This panel is the left wall of a heated laboratory cabinet and of the chamber inside it. Datum: bench z = 0, front of the chamber y = 0, cabinet middle x = 0; mm.
- Outer face at x −337.5. The base's rim lies inside it from z 13 to 35, the ceiling's rim from z 517 to 545. A floor ledge, 440 long and 20 high, has its top at z 121. All three join it permanently.
- The lower front follows a control panel leaning back 12° from y −28, z 13. A top cover takes over at z 532; the back is at y 486.
- Two door hinges, M3 screws at y 13.5, z 170, 210, 444 and 484. The 4 kg door pulls the upper one with about 50 N.
- A gasket foot 10 wide needs a flat front face centred on x −317, from z 116 up to the ceiling's front, which carries it on above z 517. The mouth must stay open to x −311.5.
- A window must span the height of the flasks, z 192 to 472. Its pane, 371 × 352, lies inside, centred on y 213.5, z 327. Its four M4 studs stand at ±175.5 and ±110 from that centre.
- Wiped with ethanol, up to 60 °C. 800 a year.

One skin can serve as both outer wall and chamber wall, so I use a single 1.2 mm DC01 sheet, laser-cut and folded. It is spot-welded to its neighbours and powder-coated. The panel is too big to tumble, so its cut edges are brushed by hand.

The front edge turns in 26 mm, from x −337.5 to −311.5. This gives the gasket its flat face and stiffens the edge that carries the hinges. Slots 2 mm high at both ends of the fold relieve the bend.

The window is 325 × 332 with 10 mm corners. It spans z 161 to 493, past the flasks at both ends, and the pane overlaps it by 23 mm at the sides and 10 mm above and below. The pane's studs are welded on, so they do not show outside.

The hinges have four 4.2 mm holes for M3 clinch nuts, because the sheet is too thin for a thread. The lower front edge is cut to the 12° slope.

The part in OpenSCAD (millimetres):

```openscad
// Left side.

$fn = 96;

HALF = 337.5;
DEPTH = 486;
T = 1.2;
IN = HALF - T;
FOOT_H = 13;
SILL = 108;
SEAM = 532;
CEILING = 517;
MOUTH = 311.5;
CLINCH_M3 = 4.2;
DOOR_BACK = -3;
DOOR_LOW = 111;
WINDOW_Z = 327;
WINDOW_H = 332;
WINDOW_R = 10;
SIDE_WINDOW_W = 325;
SIDE_WINDOW_Y = 213.5;
HINGE_Z = [190, 464];
HINGE_PITCH = 40;
LEAF_HOLE = 15;
SLOPE = 12;
CHIN = -28;  // foot of the lower slope
LEAN = tan(SLOPE);

function arc(centre, r, from, to, steps = 24) =
    [for (i = [0:steps])
        let (a = from + (to - from) * i / steps)
        centre + r * [cos(a), sin(a)]];

module opening(size, r) {
    offset(r = r)
        square([size[0] - 2 * r, size[1] - 2 * r], center = true);
}

// Flat sheet, drawn with y across and z up
module sheet() {
    difference() {
        polygon([
            [CHIN, FOOT_H],
            [DEPTH, FOOT_H],
            [DEPTH, SEAM],
            [0, SEAM],
            [0, CEILING],
            [2 * T, CEILING],
            [2 * T, SILL + 1],
            [CHIN + (SILL + 1 - FOOT_H) * LEAN, SILL + 1]
        ]);

        for (z = [SILL + 1, CEILING - 2])  // bend reliefs
            translate([0, z])
                square([3 * T, 2]);

        translate([SIDE_WINDOW_Y, WINDOW_Z])
            opening([SIDE_WINDOW_W, WINDOW_H], WINDOW_R);

        // hinge screws
        for (z = HINGE_Z, s = [-1, 1])
            translate([DOOR_BACK / 2 + LEAF_HOLE, z + s * HINGE_PITCH / 2])
                circle(d = CLINCH_M3);
    }
}

// Front post, bent inwards from the sheet
module post() {
    bend = [-HALF + 2 * T, 2 * T];
    polygon(concat(
        [[-HALF, 10]],
        arc(bend, 2 * T, 180, 270),
        [[-MOUTH, 0], [-MOUTH, T]],
        arc(bend, T, 270, 180),
        [[-IN, 10]]
    ));
}

union() {
    translate([-HALF, 0, 0])
        rotate([90, 0, 90])
            linear_extrude(height = T)
                sheet();

    translate([0, 0, DOOR_LOW])
        linear_extrude(height = CEILING - 2 - DOOR_LOW)
            post();
}
```
